Please design the left half of a pistol-shaped pipette controller's housing. No screws may show on it. Datum: nose pivot at the seam; (x back, z up), y outward, mm.

- Right half: inner edge rebated 1.15, to y -1.3; 2.9 tapping screws arrive at (34.5, 0.5), (101.5, -14), (106, -121.5); catch ledge at (-11.5, 12), y -7.5.
- Nose: 6 trunnion, y 10.4–17, with 6×1 O-ring; 46 round shield. Swings from plumb to 20° forward; cheeks with flat tops 5 above the pivot, out to y 10.4, meet the stops.
- Lock runner, 3 high, y 10.9–14, at (21, 1.5): 39 N vertically.
- Triggers: 13 diameter, 11 travel, z -31 and -53, collars stopping at x 61 and 69, each with a 1.34 slot at y 6.6–8.4 for a rib against turning.
- Two AAA cells, x 46–90, z -9.5 and 1.3, y -2.5.
- Pump 27×17×17, 2 foam each side, middle of its foot at (108, -110.5), socket 9×9×13, likewise at (121, -126), leaning 22° forward.
- Roof sliders, 12 and 12.6 wide, at (38.5, 14) and (101.5, 11); the first's spring, 3.6 outside, bears on the housing at (63, 11); 3 lamp at x 82.

Stay within y 27. Wiped with ethanol. 20,000 yearly.

This piece locates many units, 20,000 times a year, so I mould it in ABS with a 2.2 mm wall. Ribs and bosses stand square to the seam with 0.6° of draft, and every opening lies on the rim. Only the snap hook's barb needs a slide. Ribs are 1.1 mm thick at their edges, which limits sink marks outside.

The screw bosses have 2.3 mm pilot holes that end at the wall's inner face, so nothing shows. The front catch is 47 mm from the nearest screw; a hook holds the seam there. A 0.95 mm lip lines up the two edges.

The trunnion turns in a 6.1 mm bore. Its O-ring sits in a 7.5 mm recess, squeezed (6 + 2 - 7.5) / 2 = 0.25 mm radially, so it damps the swing without parting the halves. A slotted rib takes the runner's 39 N straight into the wall. Ethanol on the stressed ABS round the screws is to be tested.

The part in build123d (millimetres):

```python
"""Left shell. The nose pivot lies at PIVOT, not at the origin; the last line mirrors the part, so outward is then -y."""

import functools
import math
from build123d import *

WALL = 2.2
SEAM = 0.15  # half of the shadow gap
LIP = 1.3
RIB, RIB_TIP, DRAFT = 1.1, 0.4, 0.6
DEEPEST = 25  # ribs and bosses run out to here and end in the wall
RINGS = [
    (136, 0, 146, 0, 3, 3, 2, 2, 0.1, 0),
    (125, 2, 162, 6.5, 12.5, 12.5, 6, 6, 1, -3),
    (114.5, 20, 160, 22, 15.5, 15.5, 7, 8, 0, 0),
    (99, 48, 153.5, 48, 16.5, 16.5, 8, 9, 0, 0),
    (90.5, 72, 141.5, 72, 16.5, 16.5, 7, 9, 0, 0),
    (86, 88, 128.5, 88, 16, 16, 6, 7, 0, 0),
    (83, 101, 127.5, 101, 16.5, 16.5, 6, 7, 0, 0),
    (73.5, 111, 134.5, 108, 17, 18, 10, 8, 0, 0),
    (57, 118.5, 139.5, 112.5, 18, 19.5, 17, 10, 1, 0),
    (9, 123.5, 142, 116, 21, 20.5, 10, 13, 2, 0),
    (2, 126.5, 145, 120, 24, 21.5, 10, 14, 1, 0),
    (3.5, 137.5, 150.5, 131, 22.5, 22, 10, 13, 0, 0),
    (11.5, 144.5, 152.5, 143.5, 19.5, 19.5, 8, 11, -0.5, 2.7),
    (25, 147.5, 138, 145.5, 11, 11, 6, 6, -0.4, 1.5),
    (50, 148.5, 100, 148, 3, 3, 2, 2, -0.1, 0),
]
CREASES = {1: 4, 10: 2.4, 12: 2.4}  # ring and width of its rounding: the foot, the barrel's lower and upper edge
GROOVES = [
    [(83, 88.5), (95.5, 86), (105.5, 79.5), (116, 69), (126, 55.5), (134.5, 40), (142, 22), (147, 4.5), (148.5, -2)],
    [(147, 119), (135, 121.5), (125, 122), (115, 121), (107.5, 117.5), (104.5, 110.5), (105.5, 103), (111.5, 93.5), (122.5, 85.5), (139, 78)],
]
GROOVE_WIDE, GROOVE_DEEP = 0.7, 0.35
SCREWS = [(63.5, 132), (130.5, 117.5), (135, 10)]  # from the right side
BOSS = 6.2
LATCH, LATCH_WIDE, LATCH_SLOPE = Vector(17.5, 0, 143.6), 5, 12.5  # snap hook under the roof, ahead of the pivot
LATCH_CATCH, LATCH_END = 7.5, 10  # from the seam
LEAD = 0.35  # lead-in on ribs and slots
PIVOT = Vector(29, 0, 131.5)
NOSE_ANGLES = (20, 10, 0)
BALL = 23
BALL_WIDE = 21.6
BALL_FLAT = 20.5
CHEEK_OUT = 10.4
CHEEK_TOP = 5
TRUNNION = 6
SLEEVE = 9.8
GLAND = 7.5
GLAND_DEEP = 1.7
SLEEVE_END = CHEEK_OUT + 0.15
NUB_UP = 1.5
NUB_WEAR = 0.5
OVERSWING = 1.5
RUNNER_RIB = 49.8
RUNNER_Y = (10.9, 14)
RUNNER_HIGH = 3
VALVES = Vector(64.5, 0, 100.3)
STAGGER = Vector(8, 0, -22)  # from the fill valve to the empty valve
TRIGGER, STROKE = 13, 11
SHOULDER = 10
COLLAR = 25.5
COLLAR_BACK = 26.8
RELEASE_WINDOW = (67.5, 14.5, 8)
RELEASE_TRAVEL = 3.2
MODE_WINDOW = (130.5, 19.5, 10)
MODE_SLOPE = 5
LAMP_X = 111
LAMP_Z = 142.2
RELEASE_TOP, MODE_TOP, ROOF, PLATE, PLATE_PLAY = 145.4, 142.8, 149, 1.5, 0.2
YOKE_BACK = 53.6
TAIL = 77.4
SPRING_END = 92
SPRING_Z = 142.4
CELL, CELL_LONG, CELL_X, CELL_Y, CELL_Z = 10.3, 44.3, 75, 2.5, (122, 132.8)  # AAA
CELL_PIP, CELL_PLAY = 1.2, 0.35
CONTACT_WIDE = 6
RAKE = 22
PUMP_BOX = (27, 17, 17)
PUMP_PAD = (18, 13, 2)
PAD_SQUEEZE = 0.6
SOCKET_BOX = (9, 9, 13)
PUMP = Pos(136.8, 0, 21) * Rot(0, -RAKE, 0)
SOCKET = Pos(150.2, 0, 5.2) * Rot(0, -RAKE, 0)
MODE_TRACK = Pos(MODE_WINDOW[0], 0, MODE_TOP) * Rot(0, MODE_SLOPE, 0)  # follows the roof
TRIGGERS = [VALVES, VALVES + STAGGER]


def turned(outline, axis=Axis.Z):
    """A body of revolution from (radius, place along the axis)."""
    with BuildPart() as body:
        with BuildSketch(Plane(axis.position, z_dir=Plane(axis.position, z_dir=axis.direction).x_dir, x_dir=axis.direction)):
            Polygon(*[(along, r) for r, along in outline], align=None)
        revolve(axis=axis)
    return body.part


def across(x, z):
    return Axis((x, 0, z), (0, 1, 0))


def ring(xf, zf, xr, zr, wf, wr, front, rear, rise, bow):
    """Half a control ring: short ones are nearly elliptic, long ones have straight sides."""
    a, b = xf + front, xr - rear
    step, full = min((b - a) / 3, 24), min(0.75 + (xr - xf) / 580, 1)
    plan = [(xf, SEAM), (xf + 0.3, 0.38 * wf), (a, full * wf), (a + step, wf), (b - step, wr), (b, full * wr), (xr - 0.3, 0.38 * wr), (xr, SEAM)]
    height = lambda t: zf + (zr - zf) * t + 4 * bow * t * (1 - t)
    return [Vector(x, y, height((x - xf) / (xr - xf)) + rise * y / wf) for x, y in plan]


def inward(net, i, j, depth):
    """A control point, moved in by depth square to the faces round it."""
    p = net[i][j]
    if i in (0, len(net) - 1):
        return p + (0, 0, -depth if i else depth)
    along = [(net[i][k] - p) * (k - j) for k in (j - 1, j + 1) if 0 <= k < len(net[i])]
    normals = [a.cross((net[k][j] - p) * (k - i)).normalized() for a in along for k in (i - 1, i + 1)]
    n = sum(normals, Vector())
    n = Vector(n.X, n.Y * (len(along) - 1), n.Z).normalized()
    return p + n * depth * len(normals) / sum(n.dot(m) for m in normals)


def spans(points):
    """The tangent Bezier arcs of a control polygon."""
    joints = [points[0], *((a + b) / 2 for a, b in zip(points[1:-2], points[2:-1])), points[-1]]
    return list(zip(joints, points[1:-1], joints[1:]))


@functools.cache
def form(depth=0.0):
    """The solid right half of the body, depth under its skin."""
    net = [ring(*row) for row in RINGS]
    net = [[inward(net, i, j, depth) for j in range(len(r))] for i, r in enumerate(net)]
    toward = lambda i, k: [c + (p - c) * min(CREASES[i] / (p - c).length, 0.4) for c, p in zip(net[i], net[k])]
    net = [r for i in range(len(net)) for r in ([toward(i, i - 1), net[i], toward(i, i + 1)] if i in CREASES else [net[i]])]
    skin = [Face.make_bezier_surface(patch) for strip in zip(*map(spans, net)) for patch in zip(*map(spans, zip(*strip)))]
    curve = lambda points: [Edge.make_bezier(*s) for s in spans(points)]
    ends = [Edge.make_line(r[0], r[-1]) for r in (net[0], net[-1])]
    rims = [[*curve(net[0]), ends[0]], [*curve(net[-1]), ends[1]], [*curve([r[0] for r in net]), *curve([r[-1] for r in net]), *ends]]
    return Solid(Shell(skin + [Face(Wire(rim)) for rim in rims])).fix()


def seam_band(outer, inner):
    """The strip of the seam between two depths under the skin."""
    return form(outer).faces().sort_by(Axis.Y)[0] - form(inner).faces().sort_by(Axis.Y)[0]


@functools.cache
def reach():
    """The room for what stands in the wall and reaches across the seam."""
    half = form(0.7 * WALL)
    return half + Solid.extrude(half.faces().sort_by(Axis.Y)[0], (0, -12, 0))


def ball(grow=0.0):
    """The shield's outside: round about the pivot's axis, with a flat at each end."""
    with BuildPart() as body:
        with BuildSketch():
            Ellipse(BALL + grow, BALL_WIDE + grow)
            Rectangle(2 * BALL, 2 * (BALL_FLAT + grow), align=(Align.MIN, Align.CENTER), mode=Mode.INTERSECT)
        revolve(axis=Axis.Y)
    return body.part


def window(x, long, wide):
    with BuildPart() as body:
        for z, flare in ((MODE_TOP - PLATE, 0), (ROOF, 1.4)):
            with BuildSketch(Plane.XY.offset(z)), Locations((x, 0)):
                Ellipse((long + flare) / 2 - 0.2, (wide + flare) / 2 - 0.2)
        loft()
    return body.part


def openings():
    """All that is cut through the rim: nose, sliders, lamp, triggers and charging socket."""
    lamp = turned([(0, LAMP_Z), (1.65, LAMP_Z), (1.65, ROOF - 2.2), (2.9, ROOF), (0, ROOF)], Axis((LAMP_X, 0, 0), (0, 0, 1)))
    triggers = [Solid.make_cylinder(TRIGGER / 2 + 0.25, COLLAR + 0.1 - SHOULDER, Plane(at + (SHOULDER, 0, 0), z_dir=(1, 0, 0))) for at in TRIGGERS]
    plug = Solid.make_cylinder(4, 6, Plane(SOCKET).offset(-6))
    nose = Pos(PIVOT) * ball(0.3).split(Plane((0, 0, -0.5), z_dir=(0.14, 0, 1)), Keep.BOTTOM)
    return [nose, window(*RELEASE_WINDOW), window(*MODE_WINDOW), lamp, *triggers, plug]


def rib(a, b, tip=RIB_TIP, at=Location(), lead=False):
    """A drafted rib from a to b (x, z), with its edge tip away from the seam."""
    a, b = Vector(a), Vector(b)
    with BuildPart() as body:
        with BuildSketch(Plane.XZ.offset(-tip)), Locations((a + b) / 2):
            Rectangle((b - a).length, RIB, rotation=math.degrees(math.atan2(b.Y - a.Y, b.X - a.X)))
        extrude(amount=tip - DEEPEST, taper=-DRAFT)
        if lead:
            chamfer(body.faces().sort_by(Axis.Y)[0].edges(), LEAD)
    return at * body.part


def post(x, z, d, tip):
    return turned([(0, tip), (d / 2, tip), (d / 2 + (DEEPEST - tip) * math.tan(math.radians(DRAFT)), DEEPEST), (0, DEEPEST)], across(x, z))


def pilot(x, z, d, mouth, floor):
    return turned([(0, mouth - 1), (d / 2, mouth - 1), (d / 2, mouth), (d / 2 - 0.009 * (floor - mouth), floor), (0, floor)], across(x, z))


def notch(x, z, long, high, mouth, floor):
    """A notch for a rib whose edge stands at mouth, with a lead-in there."""
    with BuildPart() as body:
        for y, flare in ((mouth - 0.1, 2.5 * LEAD), (mouth + 1.5 * LEAD, 0.04), (floor, 0)):
            with BuildSketch(Plane.XZ.offset(-y)), Locations((x, z)):
                Rectangle(long + flare, high + flare)
        loft(ruled=True)
    return body.part


def cradle(at, box, stations, tip, floor, play):
    """Notched ribs round a bought unit's case: two across it and one along it."""
    long, wide, high = box
    with BuildPart() as body:
        add([rib((-long / 2 - 2.5, z), (long / 2 + 2.5, z), tip) for z in stations])
        add(rib((0, -2.5), (0, high + 2.5), tip))
        add(notch(0, high / 2, long + 2 * play, high + 2 * play, tip, wide / 2 + floor), mode=Mode.SUBTRACT)
    return at * body.part


def slider_guide(at, x, wide):
    """A rib under the roof, with a slot for the plate of the slider that runs at at."""
    tip = 3.5
    return at * (rib((x, -PLATE - 2), (x, 4), tip) - notch(x, -PLATE / 2, 4, PLATE + 0.3, tip, wide / 2 + 0.2))


def seats(edge):
    """Flats under the roof, against which the sliders' plates close their windows."""
    with BuildPart() as body:
        for at, (_, long, _) in ((Pos(RELEASE_WINDOW[0], 0, RELEASE_TOP), RELEASE_WINDOW), (MODE_TRACK, MODE_WINDOW)):
            with Locations(at * Pos(0, edge, PLATE_PLAY) * Rot(-DRAFT, 0, 0)):
                Box(long + 4, 16, 3, align=(Align.CENTER, Align.MIN, Align.MIN))
        add([window(*RELEASE_WINDOW), window(*MODE_WINDOW)], mode=Mode.SUBTRACT)
    return body.part


def at_latch(outline, wide):
    """A drafted prism of the outline (y, z) that follows the roof's slope at the nose."""
    way = Vector(1, 0, math.tan(math.radians(LATCH_SLOPE)))
    half = lambda y: wide / 2 + y * math.tan(math.radians(DRAFT))
    return Solid.make_loft([Wire.make_polygon([LATCH + way * side * half(y) + (0, y, z) for y, z in outline]) for side in (-1, 1)], ruled=True)


@functools.cache
def plain_shell():
    """What both shells have, drawn on the right side."""
    half = RIB / 2 + 0.07
    with BuildPart() as grooves:
        for line in GROOVES:
            with BuildSketch(Plane.XZ.offset(-SEAM)):
                with BuildLine():
                    Spline(*line)
                trace(line_width=GROOVE_WIDE)
            extrude(amount=-DEEPEST)
        add(form(GROOVE_DEEP), mode=Mode.SUBTRACT)
    with BuildPart() as spring_seat:
        add([rib((x, SPRING_Z - 2.1), (x, ROOF)) for x in (SPRING_END - 3, SPRING_END + half)])
        add(turned([(0, TAIL), (2, TAIL), (2, SPRING_END), (0, SPRING_END)], Axis((0, 0, SPRING_Z), (1, 0, 0))), mode=Mode.SUBTRACT)
    with BuildPart() as lock:  # takes the nose's load from the release slider's runner
        z = PIVOT.Z + NUB_UP
        add(rib((RUNNER_RIB, z - 6), (RUNNER_RIB, z + 6), RUNNER_Y[0] + 0.2))
        add(notch(RUNNER_RIB, z, 4, RUNNER_HIGH + 0.1, RUNNER_Y[0] + 0.2, RUNNER_Y[1] + 0.4), mode=Mode.SUBTRACT)
    with BuildPart() as inside:
        add([spring_seat.part, lock.part])
        add([rib((COLLAR - half, -9.5), (COLLAR - half, 9.5), at=Pos(at), lead=True) for at in TRIGGERS])  # collar stops
        add([slider_guide(Pos(0, 0, RELEASE_TOP), x, RELEASE_WINDOW[2] + 4) for x in (YOKE_BACK + RELEASE_TRAVEL + half, TAIL - NUB_WEAR - half)])
        add(slider_guide(MODE_TRACK, -10, MODE_WINDOW[2] + 2.6))
        add([cradle(PUMP, PUMP_BOX, (4, 13), 6.2, PUMP_PAD[2] - PAD_SQUEEZE, 0.25), cradle(SOCKET, SOCKET_BOX, (4, 10), 2, 0.1, 0.1)])
        add(form(WALL / 2), mode=Mode.INTERSECT)
    with BuildPart() as bearing:  # pivot sleeve and the stops of the swing
        add(post(PIVOT.X, PIVOT.Z, SLEEVE, SLEEVE_END))
        for x, angle in ((11, NOSE_ANGLES[-1] - OVERSWING), (-10.3, NOSE_ANGLES[0] + OVERSWING)):
            add(rib((x, CHEEK_TOP + 0.03), (x, 16), CHEEK_OUT - 2.4, Pos(PIVOT) * Rot(0, angle, 0)))
        add(form(WALL / 2), mode=Mode.INTERSECT)
        add(pilot(PIVOT.X, PIVOT.Z, TRUNNION + 0.1, SLEEVE_END + GLAND_DEEP, BALL_WIDE), mode=Mode.SUBTRACT)
        gland = [(GLAND / 2 + 0.25, SLEEVE_END), (GLAND / 2, SLEEVE_END + 0.5), (GLAND / 2, SLEEVE_END + GLAND_DEEP)]
        add(turned([(0, SLEEVE_END), *gland, (0, SLEEVE_END + GLAND_DEEP)], across(PIVOT.X, PIVOT.Z)), mode=Mode.SUBTRACT)
    with BuildPart() as shell:
        add(form())
        add(grooves.part, mode=Mode.SUBTRACT)
        add(form(WALL), mode=Mode.SUBTRACT)
        add(inside.part)
        add(openings(), mode=Mode.SUBTRACT)
        add(bearing.part)
    return shell.part


def cell_ribs():
    """Two cradles, and along each cell a rib whose ends stop the can before a contact is overbent."""
    beside, tip = CONTACT_WIDE / 2 + 1.1, -CELL_Y - 2
    with BuildPart() as ribs:
        add([rib((x, CELL_Z[0] - 3.7), (x, CELL_Z[1] + beside), 0.8) for x in (CELL_X + 13, CELL_X + CELL_LONG - 4)])
        with BuildSketch(Plane.YZ.offset(CELL_X)), Locations(*[(-CELL_Y, z) for z in CELL_Z]):
            Circle(CELL / 2 + 0.15)
        extrude(amount=CELL_LONG, mode=Mode.SUBTRACT)
        for z, plus in zip(CELL_Z, (1, -1)):
            can = notch(CELL_X + (CELL_LONG - plus * CELL_PIP) / 2, z + beside, CELL_LONG - CELL_PIP + 2 * CELL_PLAY, 3, tip, 1.7)
            add(rib((CELL_X - 5, z + beside), (CELL_X + CELL_LONG + 5, z + beside), tip, lead=True) - can)
    return ribs.part


with BuildPart() as inside:
    add([post(x, z, BOSS, 0) for x, z in SCREWS])
    add([rib((COLLAR - 0.5, 0), (COLLAR_BACK + STROKE, 0), TRIGGER / 2 + 0.4, Pos(at), lead=True) for at in TRIGGERS])  # keep the triggers from turning
    add(slider_guide(MODE_TRACK, 7, MODE_WINDOW[2] + 2.6))
    add(form(WALL / 2), mode=Mode.INTERSECT)
    add(window(*MODE_WINDOW), mode=Mode.SUBTRACT)
with BuildPart() as reaching:
    add([cell_ribs(), seats(-LIP)])
    add(at_latch([(DEEPEST, -2.35), (-LATCH_END, -1.9), (-LATCH_END, -1), (-LATCH_CATCH - 0.6, 0), (-LATCH_CATCH, 0), (-LATCH_CATCH, -0.65), (-LIP, -0.6),
                  (-LIP, 1), (DEEPEST, 1)], LATCH_WIDE))
    add(reach(), mode=Mode.INTERSECT)
with BuildPart() as lip:
    extrude(seam_band(WALL / 2 + 0.05, WALL - 0.1).cut(*openings()), amount=LIP + SEAM, dir=(0, -1, 0))
with BuildPart() as shell:
    add(plain_shell())
    add([inside.part, lip.part])
    add(reaching.part)
    for x, z in SCREWS:
        add(turned([(0, -SEAM), (BOSS / 2 - 0.2, -SEAM), (BOSS / 2 - 0.2, 1), (0, 1)], across(x, z)))
        add(pilot(x, z, 2.3, 0, form(WALL).find_intersection_points(across(x, z))[-1][0].Y), mode=Mode.SUBTRACT)

result = mirror(shell.part, Plane.XZ)
```
